Feet, arms and chest of a toy robot share one cranked limb piece.

- Datum: the middle hole. The end holes lie 18.48 mm to each side and 7.65 mm lower. As a foot, the piece takes the ankle screw in the middle and 4 mm axles at the ends.
- As an arm it pivots at both ends, and a link is screwed halfway between the middle and one end.
- All holes are 4.3 mm, for M3.5 screws with 6 mm heads and nuts 6.9 mm over corners. The pivots have lock nuts of the same size, so that a turning limb doesn't unscrew them.
- A 7 mm screw must pass the piece, a 0.8 mm steel bracket and a 2.8 mm nut.
- Each pivot must hold 100 N mm by the clamp of its screw alone, with no separate spring.
- It is used either face up.
- Moulds, if any, have no sliding cores. 500,000 a year.

The pivots need something in the stack that gives, because steel clamped on steel loses its grip at the first slip. That points to plastic, and ABS is stiff enough for a limb. It does settle, so the nuts will want retightening.

The screw limits the thickness to 7 − 0.8 − 2.8 = 3.4 mm, and I take 3. Two straight halves meet in a 45° bend on the middle hole, with five holes at 10 mm pitch, so the link finds its hole on either half.

The beam is 12 mm wide. Bosses of 8.6 mm stand flush with the rim, wider than a nut's corners. Between them, pockets 0.7 mm deep on both faces save plastic and leave 1 mm ribs. Both faces match, so either can be up.

Every hole and pocket faces the mould's opening, and the outline has 1° of draft. The gate is at the knee.

The model, in CadQuery:

```python
"""Angled beam. The middle hole is the origin; both halves slope toward -Y."""

from math import atan2, cos, degrees, radians, sin
import cadquery as cq

PITCH = 10
HOLE = 4.3
BEAM_W, BEAM_T, BEAM_BOSS, BEAM_RIB, BEAM_POCKET, BEAM_CORNER, BEAM_FILLET = 12, 3, 8.6, 1, 0.7, 0.3, 0.25
BEAM_ANGLE, BEAM_KNEE_R, BEAM_TIP_R, BEAM_CROOK_R = 45, 2, 4.2, 0.8
DRAFT = 1
HALF_BEND = radians(BEAM_ANGLE / 2)


def polar(length, angle):
    return cq.Vector(length * cos(radians(angle)), length * sin(radians(angle)))


def corner(point):
    return cq.selectors.NearestToPointSelector(point.toTuple())


def beam(corners, tips, holes, knee, crooks):
    """A beam with a rim, a boss at each hole and ribs between them, sunk alike on both faces.
    holes: (place, angle of the beam there); crooks: inside corners."""
    outline = cq.Sketch().polygon([p.toTuple() for p in corners + corners[:1]])
    for tip in tips:
        outline.vertices(corner(tip)).fillet(BEAM_TIP_R).reset()
    outline.vertices(corner(knee)).fillet(BEAM_KNEE_R).reset()

    spots = [place for place, _ in holes]
    rim = outline.wires().val().offset2D(-BEAM_RIB, "intersection")[0]
    outline.reset()
    pockets = (
        cq.Sketch()
        .face(rim)
        .push([cq.Location(place, cq.Vector(0, 0, 1), angle + 90) for place, angle in holes])
        .circle(BEAM_BOSS / 2, mode="s")
        .reset()
        .clean()
    )
    for place, angle in holes[1:-1]:
        pockets.push([place.toTuple()]).rect(BEAM_RIB, BEAM_W, angle=angle, mode="s").reset()
    for a, b in zip(spots, spots[1:]):
        along = degrees(atan2((b - a).y, (b - a).x))
        pockets.push([((a + b) * 0.5).toTuple()]).rect(PITCH / 2, BEAM_RIB, angle=along, mode="s").reset()
    pockets.clean().vertices().fillet(BEAM_CORNER).reset()

    hollows = cq.Workplane("XY").placeSketch(pockets).extrude(BEAM_POCKET).edges(">Z").fillet(BEAM_FILLET)

    for crook in crooks:
        outline.vertices(corner(crook)).fillet(BEAM_CROOK_R).reset()
    return (
        cq.Workplane("XY")
        .placeSketch(outline)
        .extrude(BEAM_T, taper=DRAFT)
        .cut(hollows)
        .cut(hollows.mirror("XY", (0, 0, BEAM_T / 2)))
        .faces(">Z")
        .workplane(origin=(0, 0, 0))
        .pushPoints([place.toTuple()[:2] for place in spots])
        .hole(HOLE)
    )


def beam_end(hole, angle):
    """The three corners of a pointed end, anticlockwise."""
    return [hole + polar(BEAM_W / 2, angle + turn) for turn in (-90, 0, 90)]


ANGLED_HOLES = [(polar(k * PITCH, (k < 0) * BEAM_ANGLE - BEAM_ANGLE / 2), (k < 0) * BEAM_ANGLE / 2 - (k > 0) * BEAM_ANGLE / 2) for k in range(-2, 3)]

first, last = beam_end(ANGLED_HOLES[0][0], 180 + BEAM_ANGLE / 2), beam_end(ANGLED_HOLES[-1][0], -BEAM_ANGLE / 2)
knee = cq.Vector(0, BEAM_W / 2 / cos(HALF_BEND))

result = beam(first + [-knee] + last + [knee], (first[1], last[1]), ANGLED_HOLES, knee, [-knee])
```
